Design the body of a powered drawer for a hotel delivery robot: floor and two sides. Separate end plates close it. Datum: the middle of the lower front edge, x to the rear, z up.

It carries 10 kg, and a parcel of 200 x 220 x 150 mm must drop in. Two telescopic slides hold it, with their inner faces at y = ±129.9 and M4 threads at x = 37, 167 and 282, z = 70.

A toothed rack lies along the middle of the floor's underside, screwed from inside at x = 27, 162 and 297. A fixed pinion drives it with up to 45 N. The depth of mesh has to be set when the drawer is fitted, 0.3 mm short of full mesh.

The frame's deck is 203 mm above the datum, with screw heads under it, and the back plate is 10 mm behind x = 320. Guests see and touch the inside, and drinks will leak. 800 a year.

The slides fix the outside width at 259.8 mm, so every millimetre of wall comes off the parcel's room. I use 2 mm 5052 aluminium, which bends and welds well and leaves 255.8 mm inside.

Floor and sides are one laser-cut blank with two bends, 320 mm long and 180 mm high. That gives 178 mm of depth for the 150 mm parcel and stays 23 mm under the deck. The ends are welded in, and the whole is then powder coated, which covers the welds and wipes clean. The top edges of the sides come square from the laser, and guests reach in over them, so I round them to 0.5 mm before coating. The end plates' designer is asked for the same 0.5 mm on their top edges.

The six slide holes are upright slots, 4.5 mm wide with 2 mm of float. The fitter rests the rack on a shim over the pinion and then tightens the screws, so the mesh doesn't depend on the bends. The rack's three holes are plain 4.5 mm. Unsealed, they would let a leaked drink drip through the floor onto the drive. The rack's screws are therefore bedded in sealant, and the end welds run unbroken along the floor and 20 mm up each side. Half a litre stands about 6 mm deep in the tub, and stays there until it is wiped up.

The rack hangs from the middle of the floor, so the sag under 10 kg eats into the 0.3 mm of mesh clearance. That has to be measured.

CAD program (CadQuery, mm):

```python
"""Upper tub."""

import cadquery as cq

CLEAR = {2.9: 3.4, 3: 3.4, 3.5: 4, 4: 4.5, 4.2: 4.5, 5: 5.5, 6: 6.6, 8: 9}   # clearance holes by screw size
NECK_TOP = 426
PROFILE = 20
UPRIGHT_Y = 153
INSIDE_Y = UPRIGHT_Y - PROFILE / 2
SHELF_TOP = 731
TUB_X = -160
TUB_LONG = 320
TUB_WALL = 2
TUB_EDGE = 0.5                                    # radius on the sides' top edges, which guests reach over
SLIDE = (328, 12.7, 35)
SLIDE_X = -158
SLIDE_ABOVE = 70
SLIDE_TAPS, SLIDE_TAB = (35, 165, 280), 0.4       # its sprung tabs take up a side space of 12.7 to 13.5
TUB_HALF = INSIDE_Y - SLIDE[1] - SLIDE_TAB
DRAWERS = {"Upper": (SHELF_TOP, 180, 125), "Lower": (NECK_TOP, 205, 0)}
TUB_FLOAT = 2
RACK_FROM = 2
RACK_HOLES = (25, 160, 295)

RACK_SCREWS = [(RACK_FROM + x, 0) for x in RACK_HOLES]
drawer = "Upper"

high = DRAWERS[drawer][1]
inside = (
    cq.Workplane("XY", origin=(0, 0, TUB_WALL))
    .box(TUB_LONG, 2 * (TUB_HALF - TUB_WALL), high - TUB_WALL, centered=(False, True, False))
    .edges("|X and <Z").fillet(TUB_WALL)
)
slots = (
    cq.Workplane("XZ")
    .pushPoints([(SLIDE_X - TUB_X + x, SLIDE_ABOVE) for x in SLIDE_TAPS])
    .slot2D(TUB_FLOAT + CLEAR[4], CLEAR[4], 90)
    .extrude(TUB_HALF, both=True)
)
rack_holes = (
    cq.Workplane("XY")
    .pushPoints(RACK_SCREWS)
    .circle(CLEAR[4] / 2)
    .extrude(TUB_WALL)                            # these screws are bedded in sealant
)
trough = (
    cq.Workplane("XY")
    .box(TUB_LONG, 2 * TUB_HALF, high, centered=(False, True, False))
    .edges("|X and <Z").fillet(2 * TUB_WALL)
    .cut(inside)
    .edges("|X and >Z").fillet(TUB_EDGE)
    .cut(slots)
    .cut(rack_holes)
)

result = trough
```
